This is the rear half of a feed mixing tub's wall. The datum is the floor under the mixer's axis: y to the rear, x to the left, z up.

The tub's floor plate has its top at z = 605 and a radius of 644. Inside, the wall starts at z = 606.5 on a half circle of radius 634 about the axis. It ends at z = 1755 on a half circle of radius 711 about y = 270. Its two straight edges, from (±634, 0) at the foot to (±711, 270) at the top, meet flat side panels.

A level knife, 8 mm thick, swings in through the left side. It crosses the wall between y = 80 and y = 325 and is guided outside by two plates, whose facing sides are at z = 814.9 and 826.9. Feed must not catch there.

The tub holds 600 kg of acid, wet feed, about 330 kg/m³, which the mixer scrapes round. 300 a year.

Straight lines join the two half circles, so the surface is an oblique half cone and unrolls flat. One sheet can be laser-cut with its slot and then rolled in steps; a press tool would never pay at 300 a year. It leans out by 17° at the back and 4° at the sides.

Feed pressure is small: 330 × 9.81 × 1.15 = 3.7 kPa, which gives about 0.5 MPa of hoop stress in 5 mm of S235. The thickness is there for wear and for carrying the knife's guide plates. The foot stands on the floor plate and leaves a lip outside for the weld.

The slot runs level from the wall's left straight edge, which lies at y = 50 here, to y = 350, at least 25 mm past the knife's path at each end. It is open at that edge until the flat side panel closes it. It is 16 mm high, measured up the leaning sheet, and centred on z = 820.9, so its edges stand at least 1.4 mm back behind both guide plates and the blade can't rub on them. The wall is painted after welding.

The part in CadQuery (millimetres):

```python
"""Rear wall."""

import math
import cadquery as cq


def sin(angle):
    return math.sin(math.radians(angle))


def cos(angle):
    return math.cos(math.radians(angle))


def polar(radius, angle, z=0):
    return cq.Vector(radius * cos(angle), radius * sin(angle), z)


def spaced(first, last, count):
    return [first + (last - first) * i / (count - 1) for i in range(count)]


FLOOR_Z = 605
WALL_T, WALL_Z, WALL_R = 5, 606.5, 634
CREASE_Z, CREASE_R, STRETCH = 1755, 711, 270
COUNTER_Z, COUNTER_T, COUNTER_SLOT = 815, 8, (20, 350)  # the counter knife's level, thickness and slot; the cut starts beyond the wall's left edge and leaves the slot open there


def ruling(angle):
    """Foot and head of a straight line on the inside of the wall."""
    return polar(WALL_R, angle, WALL_Z), polar(CREASE_R, angle, CREASE_Z) + cq.Vector(0, STRETCH, 0)


def wall_normal(angle):
    foot, head = ruling(angle)
    return polar(1, angle + 90).cross(head - foot).normalized()


def outside_tub(point):
    """How far a point lies outside the wall, measured level."""
    share = (point.z - WALL_Z) / (CREASE_Z - WALL_Z)
    reach = cq.Vector(point.x, max(abs(point.y) - STRETCH * share, 0), 0)
    lean = (CREASE_R - WALL_R + STRETCH * reach.normalized().y) / (CREASE_Z - WALL_Z)
    return reach.Length - WALL_R - (CREASE_R - WALL_R) * share - WALL_T * math.hypot(1, lean)


def onto_tub(point, way, gap=0):
    """Where a point that moves along way comes within gap of the tub."""
    point, way = cq.Vector(point), cq.Vector(way).normalized()
    for _ in range(60):
        point += way * (outside_tub(point) - gap)
    return point


def on_floor(angle):
    foot, head = ruling(angle)
    return foot + (head - foot) * ((FLOOR_Z + 0.02 - WALL_T * wall_normal(angle).z - WALL_Z) / (CREASE_Z - WALL_Z))


def half_cone():
    """The rear half of the wall."""
    angles = (1e-7, 90, 180 - 1e-7)
    skin = cq.Face.makeRuledSurface(
        cq.Edge.makeThreePointArc(*(on_floor(a) for a in angles)),
        cq.Edge.makeThreePointArc(*(ruling(a)[1] for a in angles)),
    )
    outward = skin.normalAt().dot(wall_normal(90)) > 0
    return skin.thicken(WALL_T if outward else -WALL_T)


COUNTER_BUSH = (22, 10)
JAW_T = 8
JAW_GAP = COUNTER_BUSH[1] + 2
JAW_ZS = (COUNTER_Z - 0.1 - JAW_T, COUNTER_Z - 0.1 + JAW_GAP)

wall, level_z = half_cone(), JAW_ZS[1] - JAW_GAP / 2
stations = [onto_tub((800, y, level_z), (-1, 0, 0), -WALL_T / 2) for y in spaced(*COUNTER_SLOT, 3)]
normals = [wall_normal(math.degrees(math.atan2(p.y, p.x))) for p in stations]

# the slot for the counter knife runs level and square to the sheet; its edges stand back behind both jaws
sections = [
    cq.Workplane(cq.Plane(station, normal, normal.cross(cq.Vector(0, 0, 1)))).rect(80, COUNTER_T + 8).val()
    for station, normal in zip(stations, normals)
]
slot = cq.Solid.makeLoft(sections)

result = cq.Workplane(obj=wall).cut(cq.Workplane(obj=slot))
```
